- Planet gear between a sun and a ring, at a centre distance of 45.5 mm from the sun's axis.
- Sun: 26 teeth, left-hand, shift +0.91, root circle 42.0. Ring: 82 teeth, right-hand, shift +0.29. Both: normal module 1.5, 20 degrees, helix 25 degrees.
- Runs on two needle cages K 20x26x13 and a 4.5 mm spacer, on a 20 h5 pin.
- Steel washers, 32 across, face it at both ends, 31.5 mm apart. The walls behind stand 34.5 apart.
- Goes in through a window 54 mm wide.
- Load on the pin 3.57 kN, half from each mesh, at 4,400 rpm; reverses on overrun.
- Transmission fluid, up to 120 °C.
- The shop can't shave or grind tooth flanks.
- 600,000 a year.

At these centres either 27 or 28 teeth would fit. With 27 the shift is +0.3, which thickens the roots, and the number shares no factor with 26 or 82, so wear spreads over all the teeth. The tips are cut to 48.2 mm and clear the sun's root by 0.4.

The gear is 16MnCr5: forged, turned, hobbed in two cuts, carburised and polished on the flanks. Distortion from hardening stays in them, so expect about grade 8.

The bore is ground to 26 G6 and is itself the outer raceway. Without a separate ring, 7.9 mm of rim remains under the roots. Teeth 26.8 mm wide give an overlap of 26.8 × sin 25° / (π × 1.5) = 2.4. Hubs of 32 mm stand 2.1 mm proud at each end, so only they touch the washers and need grinding. They make the gear 31 mm wide, with 0.5 mm of float. Two fine grooves in the tips identify it.

The model, in CadQuery:

```python
"""Pinion."""

from math import acos, atan, cos, degrees, pi, radians, sin, tan
import cadquery as cq

PIN_BORE = 20
GEAR = dict(module=1.5, teeth=27, pressure_angle=20, shift=0.3, backlash=0.1, helix=25)  # finish-cut to ISO 1328 grade 7; its crown of 0.01 is not drawn
TIP_CIRCLE_D, FACE_W, TOOTH_CHAMFER = 48.2, 26.8, 0.4
PINION_W, PINION_HUB_D, BORE_CHAMFER = 31, 32, 0.4
MARKS, MARK_W, MARK_DEPTH = (6.6, 11.8), 0.4, 0.2  # identification grooves, from the middle
NEEDLE_D = 3
PINION_BORE = PIN_BORE + 2 * NEEDLE_D + 0.007  # 26 G6, outer raceway; the needles have 0.01 to 0.03 of play


def turned(outline):
    """Revolves an outline of (diameter, z) corners about Z."""
    points = [(d / 2, z) for d, z in outline]
    return cq.Workplane("XZ").polyline(points).close().revolve(360, (0, 0, 0), (0, 1, 0))


def groove(d, z0, z1):
    """What a grooving tool takes out, down to diameter d."""
    return turned([(d, z0), (d + 8, z0), (d + 8, z1), (d, z1)])


def pitch_radius(module, teeth, helix=0, **_):
    return module * teeth / cos(radians(helix)) / 2


def half_tooth(r, module, teeth, pressure_angle, shift, backlash, helix=0):
    """The angle from the middle of an involute tooth to its flank, at radius r."""
    pitch = pitch_radius(module, teeth, helix)
    slope = tan(radians(pressure_angle)) / cos(radians(helix))
    half = (pi * pitch / teeth + 2 * shift * module * slope - backlash) / (2 * pitch)
    roll = acos(min(pitch * cos(atan(slope)) / r, 1))
    return degrees(half + slope - atan(slope) - tan(roll) + roll)


def polar(r, angle):
    return r * cos(radians(angle)), r * sin(radians(angle))


def pinion_teeth(plane, top_d):
    """Transverse section of the pinion, with a tooth on the workplane's +X."""
    teeth, root = GEAR["teeth"], pitch_radius(**GEAR) - (1.25 - GEAR["shift"]) * GEAR["module"]
    radii = [root + (top_d / 2 - root) * i / 5 for i in range(6)]
    step = 360 / teeth
    wheel = plane.moveTo(*polar(root, -half_tooth(root, **GEAR)))
    for i in range(teeth):
        middle = step * i
        up = [polar(r, middle - half_tooth(r, **GEAR)) for r in radii]
        down = [polar(r, middle + half_tooth(r, **GEAR)) for r in radii[::-1]]
        wheel = (
            wheel.spline(up[1:], includeCurrent=True)
            .threePointArc(polar(top_d / 2, middle), down[0])
            .spline(down[1:], includeCurrent=True)
            .threePointArc(polar(root, middle + step / 2), polar(root, middle + step - half_tooth(root, **GEAR)))
        )
    return wheel.close()


def pinion_half():
    """Outline from the hub's face to the tooth tips, measured from the pinion's middle."""
    side = FACE_W / 2
    return [(PINION_HUB_D, PINION_W / 2), (PINION_HUB_D, side + 0.6), (PINION_HUB_D + 1.2, side),
            (TIP_CIRCLE_D - 2 * TOOTH_CHAMFER, side), (TIP_CIRCLE_D, side - TOOTH_CHAMFER)]


half = [(PINION_BORE, PINION_W / 2 - BORE_CHAMFER), (PINION_BORE + 2 * BORE_CHAMFER, PINION_W / 2), *pinion_half()]
reach = PINION_W + 2
twist = degrees(reach * tan(radians(GEAR["helix"])) / pitch_radius(**GEAR))
plane = cq.Workplane("XY", origin=(0, 0, -reach / 2)).transformed(rotate=(0, 0, -twist / 2))
teeth = pinion_teeth(plane, TIP_CIRCLE_D + 0.4).twistExtrude(reach, twist, combine=False)

pinion = turned(half + [(d, -z) for d, z in half[::-1]])
for z in MARKS:
    pinion = pinion.cut(groove(TIP_CIRCLE_D - 2 * MARK_DEPTH, z - MARK_W / 2, z + MARK_W / 2))
pinion = pinion.intersect(teeth)

result = pinion
```
